Design the front end of an observation drone's fuselage. It closes the nose, carries the airspeed probe and comes off for service. X runs aft from the probe's mouth, Z up from the aircraft's base line, Y sideways from the middle.

- It ends at X 182, flush with a fuselage 196 mm wide at Z 196, with its underside at Z 146 and its top at Z 329.
- Behind it, from X 182.2, stands a 3 mm frame with 3.4 mm holes at Y ±82, Z 200 and Y ±46, Z 300, reached from behind.
- The probe is a tube 4 mm across and 60 mm long, along X at Z 233, with its mouth flush in the tip.
- Air load: 750 Pa, about 24 N pushing aft.
- Rain and sun.
- 60 a year.

The shape grows steadily from tip to rim, so it leaves a mould straight along X without slides. I mould it in ASA, which stands sunlight, with a 1.6 mm wall. 24 N of air load is little for a curved shell, and it presses the rim toward the frame.

Four bosses run forward from the rim to meet the shell. They narrow to about 6 mm at the rim, which gives them draft. Each has a 2.3 mm pilot hole, 12 mm deep, for a 2.9 mm tapping screw from behind the frame, so no screw head shows outside.

The tip is solid for its first 6 mm. A boss continues behind it to 20 mm from the probe's mouth, with a 4.1 mm bore in which the probe is bonded. That length holds the tube in line with the airflow.

The part in FreeCAD (millimetres):

```python
"""Nose cone."""

import math
import FreeCAD as App
import Part
from FreeCAD import Vector

X = Vector(1, 0, 0)
SIDES = (-1, 1)  # left, right
BOND = 0.1  # bond line
TAPPING_PILOT = 2.3
HULL_ROWS = [  # x, half width, belly, chine, crown
    (0, 3, 230, 233, 236), (43, 31, 203, 219, 261), (104, 66, 169, 205, 296), (182, 98, 146, 196, 329), (257, 118, 134, 192, 353),
    (350, 132, 123, 190, 366), (440, 138, 113, 189, 371), (630, 140, 108, 187, 376), (880, 140, 105, 186, 379), (1010, 140, 104, 212, 379),
    (1200, 140, 102, 213, 379), (1465, 140, 99, 214, 379), (1525, 138, 106, 216, 379), (1574, 131, 133, 224, 379), (1632, 115, 174, 256, 378),
    (1690, 92, 215, 297, 377), (1748, 62, 256, 338, 375)]
HULL_FULLNESS = {1: 2.5, -1: 3.0}  # above and below the chine
HULL_LEAN = {1: 0, -1: 0.2}
CONE_X = 182
CONE_WALL, CONE_TIP, CONE_BOSS_D, CONE_BOSS_X, PITOT_BOSS = 1.6, 6, 6, 115, (7, 20)
CONE_BOSSES = [(s * y, z) for s in SIDES for y, z in ((82, 200), (46, 300))]
PITOT_D, PITOT_L = 4, 60  # flush in the tip


def rod(a, b, d):
    return Part.makeCylinder(d / 2, (b - a).Length, a, b - a)


def steps(a, b, count):
    return [a + (b - a) * k / count for k in range(count + 1)]


def row_at(rows, at):
    """The row at this station, on curves that pass through the given rows and never overshoot them."""
    def slope(j, i):
        near = rows[max(j - 1, 0):j + 2]
        rates = [(b[i] - a[i]) / (b[0] - a[0]) for a, b in zip(near, near[1:])]
        p, q = rates[0], rates[-1]
        return 2 * p * q / (p + q) if p * q > 0 else 0

    k = max(j for j, row in enumerate(rows[:-1]) if row[0] <= at)
    a, b = rows[k:k + 2]
    h = b[0] - a[0]
    t = (at - a[0]) / h
    return [(1 + 2 * t) * (1 - t) ** 2 * a[i] + t * (1 - t) ** 2 * h * slope(k, i) + t * t * (3 - 2 * t) * b[i] + t * t * (t - 1) * h * slope(k + 1, i)
            for i in range(1, len(a))]


def arch(v, fullness):
    """Half a superellipse from (1, 0) over (0, 1) to (-1, 0)."""
    c, s = math.cos(math.pi * v), math.sin(math.pi * v)
    r = (abs(c) ** fullness + abs(s) ** fullness) ** (-1 / fullness)
    return r * c, r * s


def curve(f, v0, v1, count=20):
    """A cubic spline through evenly spaced points of f, with the slopes of f at its ends."""
    step = (v1 - v0) / count
    ends = [(f(v + step / 100) - f(v - step / 100)) * 50 for v in (v0, v1)]
    p = [f(v) for v in steps(v0, v1, count)]

    # slopes at the points, for a continuous curvature
    slopes, factors = [ends[0]], [0]
    for k in range(1, count):
        factor = 1 / (4 - factors[-1])
        slopes.append(((p[k + 1] - p[k - 1]) * 3 - slopes[-1]) * factor)
        factors.append(factor)
    slopes.append(ends[1])
    for k in range(count - 1, 0, -1):
        slopes[k] = slopes[k] - slopes[k + 1] * factors[k]

    poles = [p[0], p[0] + slopes[0] / 3]
    poles += [p[k] * 2 - p[k + 1] + (slopes[k] * 2 + slopes[k + 1]) / 3 for k in range(1, count)]
    poles += [p[-1] - slopes[-1] / 3, p[-1]]
    spline = Part.BSplineCurve()
    spline.buildFromPolesMultsKnots(poles, [4] + [1] * (count - 1) + [4], [float(k) for k in range(count + 1)], False, 3)
    return spline


def closed(*curves):
    """A wire through these curves, each taken as it runs, with lines across the gaps."""
    edges = []
    for this, following in zip(curves, curves[1:] + curves[:1]):
        edges.append(this.toShape())
        a, b = this.EndPoint, following.StartPoint
        if (a - b).Length > 1e-4:
            edges.append(Part.makeLine(a, b))
    return Part.Wire(edges)


def lofted(wires):
    return Part.makeLoft(wires, True, False, False, 8)


class Hull:
    """The fuselage above (1) or below (-1) its chine; v runs from the right chine to the left."""

    def __init__(self, side):
        self.side, self.out = side, -side

    def point(self, x, v):
        width, belly, chine, crown = row_at(HULL_ROWS, x)
        across, up = arch(v, HULL_FULLNESS[self.side])
        rise = up * (crown - chine if self.side > 0 else chine - belly)
        return Vector(x, (width - HULL_LEAN[self.side] * rise) * across, chine + self.side * rise)

    def normal(self, s, v):
        n = (self.point(s + 0.1, v) - self.point(s - 0.1, v)).cross(self.point(s, v + 1e-4) - self.point(s, v - 1e-4))
        return n * (self.out / n.Length)

    def sunk(self, s, v, depth):
        """The point of that section which lies this deep under the surface."""
        if not depth:
            return self.point(s, v)
        n = self.normal(s, v)
        flat = Vector(0, n.y, n.z)
        return self.point(s, v) - flat * (depth / flat.dot(flat))

    def short_of(self, s, v, toward, gap):
        """The v that lies a gap from this one."""
        return v + math.copysign(gap, toward - v) * 2e-4 / (self.point(s, v + 1e-4) - self.point(s, v - 1e-4)).Length

    def chain(self, s, v0, v1, depth=0, gap=0):
        return curve(lambda v: self.sunk(s, v, depth), self.short_of(s, v0, v1, gap), self.short_of(s, v1, v0, gap))


TOP = Hull(1)
BELLY = Hull(-1)


def hull_wire(x, depth=0):
    gap = depth and 0.3 + 0.3 * depth
    return closed(TOP.chain(x, 0, 1, depth, gap), BELLY.chain(x, 1, 0, depth, gap))


NOSE_TIP = Vector(0, 0, HULL_ROWS[0][3])

boss_d, boss_l = PITOT_BOSS
envelope = lofted([hull_wire(x) for x in steps(0, CONE_X, 10)])

room = lofted([hull_wire(x, CONE_WALL) for x in steps(CONE_TIP, CONE_X + 2, 12)])
for y, z in CONE_BOSSES:
    room = room.cut(Part.makeCone(CONE_BOSS_D / 2 + 0.7, CONE_BOSS_D / 2, CONE_X + 3 - CONE_BOSS_X, Vector(CONE_BOSS_X, y, z), X))
room = room.cut(Part.makeCone(boss_d / 2 + 0.2, boss_d / 2, boss_l, NOSE_TIP, X))
pitot = rod(NOSE_TIP - X, NOSE_TIP + X * PITOT_L, PITOT_D + BOND)
pilots = [rod(Vector(CONE_X + 3 - 15, y, z), Vector(CONE_X + 4, y, z), TAPPING_PILOT) for y, z in CONE_BOSSES]
room = room.multiFuse([pitot] + pilots).removeSplitter()

result = envelope.cut(room).removeSplitter()
Part.show(result)
```
